Inside a hollow robot joint, a thin ground steel tube, 19 mm outside, carries the output's angle back to an encoder. Its far end needs steadying where it passes the encoder's fixed web.

Take the web's upper face as datum. The web is 2 mm thick with a 22 mm bore. Above it, a magnet ring on the tube starts at 1 mm and turns with it. Below it, the end of the motor shaft spins at up to 3,030 rpm, 3 mm under the datum. Nothing fixed may touch the motor shaft or press on the ring.

The tube turns at 30 rpm at most and carries only its own weight and that of the ring. No grease is allowed near the encoder. The piece should need no fixing of its own. Three per robot makes 600 a year.

A dry, lightly loaded bearing at π × 19 × 0.5 = 30 mm/s suits acetal, which runs on ground steel without grease. The bush is turned and parted off the bar.

Its bore is 19.06 mm, so the tube has 0.06 mm of play. The outside is 21.98 mm, a close sliding fit in the web. The wall is about 1.5 mm.

A flange 26 mm across and 0.7 mm thick rests on the web and leaves 0.3 mm to the magnet ring. The ring keeps the bush from climbing out, so it needs no glue or clip. The sleeve reaches 2.5 mm down, through the whole web, and stops 0.5 mm short of the motor shaft. Both edges of the sleeve's foot are chamfered 0.3 mm, so it enters the web and slips over the tube easily.

The part in build123d (millimetres):

```python
"""Large tail bush."""

from dataclasses import dataclass
from functools import cache
from build123d import *

@dataclass(eq=False)
class Module:
    """One size of joint. Z is its axis, from the output end to the cap; the side port lies along X at z = 0."""

    name: str
    end: float  # output end of the housing
    top: float  # top of the cap
    rim: float  # middle of the slanted rim
    end_d: float
    rim_d: float
    cap_wall: float
    cap_grooves: int  # in each of the two ribbed fields
    screw: int
    spigot_d: float  # output spigot, and the socket that takes it
    seat_d: float  # seat of the band round that socket
    band_d: float
    band_w: float
    radial_screws: int
    gear_size: int  # hat-type strain wave unit with crossed roller bearing
    gear_d: float
    gear_h: float
    gear_pcd: float
    gear_screws: int
    ring_d: float  # circular spline
    ring_pcd: float
    wave_d: float
    wave_h: float
    web: float  # of the output flange
    bearing: str  # of the motor shaft
    shaft_d: float
    bearing_d: float
    bearing_w: float
    race_d: float
    seal_d: float
    seal_w: float
    neck_d: float  # both ends of the motor shaft, and the inner grease seal that runs on the front one
    inner_seal_d: float
    tube_d: float  # hollow output shaft
    tube_wall: float
    stator_d: float  # frameless motor
    rotor_d: float
    stack: float
    winding: float
    brake_d: float  # spring-applied brake
    brake_h: float
    post_r: float
    post_angles: tuple
    post_h: float
    rated: float  # N m at the joint: the most that the reducer bears on average
    peak: float

    def __post_init__(self):
        self.out = self.end - WEAR_RING  # face of the neighbour's socket
        self.gear_0 = self.end + self.screw + 1
        self.gear_1 = self.gear_0 + self.gear_h
        self.ring_face = self.gear_0 - 1
        self.pilot_d = self.wave_d + 4
        self.wave_0 = self.gear_0 + 1
        self.shoulder = self.gear_1 + self.screw
        self.hub_0 = self.shoulder - self.bearing_w - self.seal_w - 3
        self.stack_0 = self.shoulder + self.winding + 3
        self.stack_1 = self.stack_0 + self.stack
        self.ledge = self.stack_1 + self.winding + 3
        self.rear_0 = self.ledge - 2
        self.rear_1 = self.rear_0 + self.bearing_w + 3
        self.brake_1 = self.rear_1 + self.brake_h
        self.pilot = self.ring_face + PILOT_H
        self.shaft_0 = self.pilot - self.seal_w - 0.5
        self.ring_seat = self.brake_1 + 2
        self.shaft_1 = self.ring_seat + ENCODER_H
        self.reader_1 = self.shaft_1 + ENCODER_GAP + READER_WEB
        self.tube_0 = self.out - self.band_w + 2.5
        self.tube_1 = self.reader_1 + ENCODER_GAP + ENCODER_H
        self.board = self.rear_1 + self.post_h
        self.post_stud = min(POST_THREAD, self.rear_1 - self.ledge - 1)  # it ends inside the rear flange, clear of the housing's ledge
        self.cap_seat = self.board + BOARD_T + CAP_POST_H
        self.hub_d = self.shaft_d + 2.5
        self.nose_d = self.shaft_d - 1
        self.flats = self.nose_d - 0.8
        self.board_d = self.gear_d - 1


WEAR_RING = 1
READER_WEB, TAIL_BUSH_WALL, TAIL_BUSH_FLANGE = 2, 1.5, 0.7
ENCODER_H = 4
BOARD_T = 1.6
CAP_POST_H = 12
POST_THREAD = 6
ENCODER_GAP = 1
PILOT_H = 1.5
REGISTER = 0.02
LARGE = Module("Large", end=-64, top=75, rim=49, end_d=115, rim_d=118, cap_wall=2.5, cap_grooves=13, screw=4,
               spigot_d=98, seat_d=108, band_d=113, band_w=11, radial_screws=12,
               gear_size=25, gear_d=110, gear_h=26, gear_pcd=102, gear_screws=12, ring_d=85, ring_pcd=74, wave_d=60, wave_h=12, web=6,
               bearing="6805", shaft_d=25, bearing_d=37, bearing_w=7, race_d=28.8, seal_d=32, seal_w=4, neck_d=22, inner_seal_d=28, tube_d=19, tube_wall=1.5,
               stator_d=85, rotor_d=52, stack=22, winding=6, brake_d=72, brake_h=16,
               post_r=47, post_angles=(65, 115, 245, 295), post_h=35, rated=108, peak=150)


def revolved(points, axis=Axis.Z, mode=Mode.ADD):
    """Revolves a half section through (diameter, place along the axis); a third number chamfers that corner."""
    flat, corners = [Vector(p[0] / 2, p[1]) for p in points], []
    for k, (point, at) in enumerate(zip(points, flat)):
        corners += [at + (flat[(k + way) % len(flat)] - at).normalized() * point[2] for way in (-1, 1)] if len(point) > 2 else [at]
    with BuildSketch(Plane.XZ) as section:
        with BuildLine():
            Polyline([(c.X, c.Y) if axis == Axis.Z else (c.Y, c.X) for c in corners], close=True)
        make_face()
    return revolve(section.sketch, axis, mode=mode)


@cache
def make_tail_bush(m):
    """Plain bearing in the encoder's web."""
    bore, d, foot = m.tube_d + 0.06, m.tube_d + 2 * TAIL_BUSH_WALL - REGISTER, -READER_WEB - 0.5
    with BuildPart() as bush:
        revolved([(bore, foot, 0.3), (d, foot, 0.3), (d, 0), (d + 4, 0), (d + 4, TAIL_BUSH_FLANGE), (bore, TAIL_BUSH_FLANGE)])
    return bush.part


result = make_tail_bush(LARGE)
```
